A lithium pouch of 7 g, 20 mm wide, rests near each end on a flat plastic shelf, 17.3 mm long across the pouch and 6.6 mm wide, in a small indoor robot. This piece holds pouch to shelf, across a gap of 0.3 mm, through knocks and handling, yet must let a technician lift the pouch off without piercing it. Each robot has two, so the year takes 1,000.

Screws or a clamp would put hard edges against a soft pouch, so I hold it with double-sided foam tape. The foam evens out the pressure and can be peeled when the battery is changed.

The pad is 16 x 6 mm and 0.3 mm thick. It stays inside the shelf's 17.3 x 6.6 mm, so no sticky edge hangs out to catch wires. Two pads give about 190 mm² of hold for a weight of only 0.07 N, which leaves plenty for knocks.

The outline is cut on a steel-rule die. I round the corners to 0.5 mm: a sharp corner is the first place where tape lifts, and a bent rule makes the round easily.

The model, in build123d:

```python
"""Tape pad."""

from build123d import *

TAPE = (16, 6, 0.3)
TAPE_R = 0.5

with BuildPart() as pad:
    with BuildSketch():
        RectangleRounded(TAPE[0], TAPE[1], TAPE_R)
    extrude(amount=TAPE[2])

result = pad.part
```
